Design the spindle on which a prosthetic hand turns by 90° each way against friction. Take the spindle's lower face as z = 0.

Below, it runs between two friction washers, 20 × 32 × 1 mm, pressed together with 250 N in a pocket 32.6 mm across and 5 mm deep, washers included. It then passes up through an 18.3 mm hole in a nylon adapter, whose top is at z = 10. Above that, the hand's aluminium neck slips over it with an 18 mm bore. Two opposed M3 screws come in radially through the neck at z = 17.5 and must hold in the spindle. The hand's plate lies at z = 23 and tilts by 20° each way about the axis of these screws. Over the spindle, its underside has a recess 12 mm wide along that axis, 21 mm long across it and 1.2 mm deep.

Two supply wires, each 1.5 mm thick, run up the middle and twist as the hand turns. The worst load is 80 N across the axis, 122 mm above the screws. One per hand, 100 a year.

This is a brake disc, a spindle and a cable duct in one, so it is turned from 6061-T6 and black anodised, as the washers rub on it.

The flange is 32 mm across and 3 mm thick, which fills the pocket between the two washers. The shank is 17.95 mm, a close slip fit in the neck, and ends at 21 mm: at full tilt its rim stands 0.7 mm inside the plate's recess, and clears the recess's floor by 0.5 mm.

The lower 13 mm is hollowed to 14 mm, so the wires twist over a length instead of at one point. Above that the bore narrows to 8 mm. The narrowing has a purpose: it leaves a 5 mm wall for each M3 thread at z = 17.5.

The shank is weakest in its hollow part. Just above the flange the moment is 80 × 0.137 = 11.0 N m, on a section modulus of 358 mm³: 31 MPa, far below the alloy's yield. The flange is bent harder where it meets the shank, as its rim passes this moment on to the washers: 6 × 11 000 × 7 / (π × 16 × 9 × 3²) = 113 MPa, still less than half the yield of 240 MPa. Chamfers at the mouths of the bore protect the wires.

CAD program (CadQuery, mm):

```python
"""Wrist stud. Turns with the hand; its flange is the disc of the wrist's brake."""

import math
import cadquery as cq

ADAPTER_H = 11
NECK_H = 13
EAR_Z = -5.5
STUD_D = 18
STUD_BORE = 8
STUD_FIT = 0.05
STUD_FLANGE_D = 32
STUD_FLANGE_H = 3
FRICTION_T = 1
STUD_H, STUD_CHAMFER = ADAPTER_H + NECK_H - FRICTION_T - 2, 0.5
STUD_HOLLOW_D, STUD_HOLLOW_H = 14, 13  # room in which the wires twist
STUD_SCREW_Z = ADAPTER_H + NECK_H + EAR_Z - FRICTION_T

STUD_PROFILE = [
    ((STUD_D - STUD_FIT) / 2 - STUD_CHAMFER, STUD_H),
    ((STUD_D - STUD_FIT) / 2, STUD_H - STUD_CHAMFER),
    ((STUD_D - STUD_FIT) / 2, STUD_FLANGE_H),
    (STUD_FLANGE_D / 2, STUD_FLANGE_H),
    (STUD_FLANGE_D / 2, 0),
]

r, hollow = STUD_BORE / 2, STUD_HOLLOW_D / 2
cone = (hollow - r) * math.tan(math.radians(20))
stud = (
    cq.Workplane("XZ")
    .polyline([
        *STUD_PROFILE,
        (hollow + STUD_CHAMFER, 0),
        (hollow, STUD_CHAMFER),
        (hollow, STUD_HOLLOW_H),
        (r, STUD_HOLLOW_H + cone),
        (r, STUD_H - STUD_CHAMFER),
        (r + STUD_CHAMFER, STUD_H),
    ])
    .close()
    .revolve(360, (0, 0, 0), (0, 1, 0))
)
screw = cq.Workplane("YZ", origin=(0, 0, STUD_SCREW_Z)).circle(3 / 2).extrude(STUD_D, both=True)

result = stud.cut(screw)
```
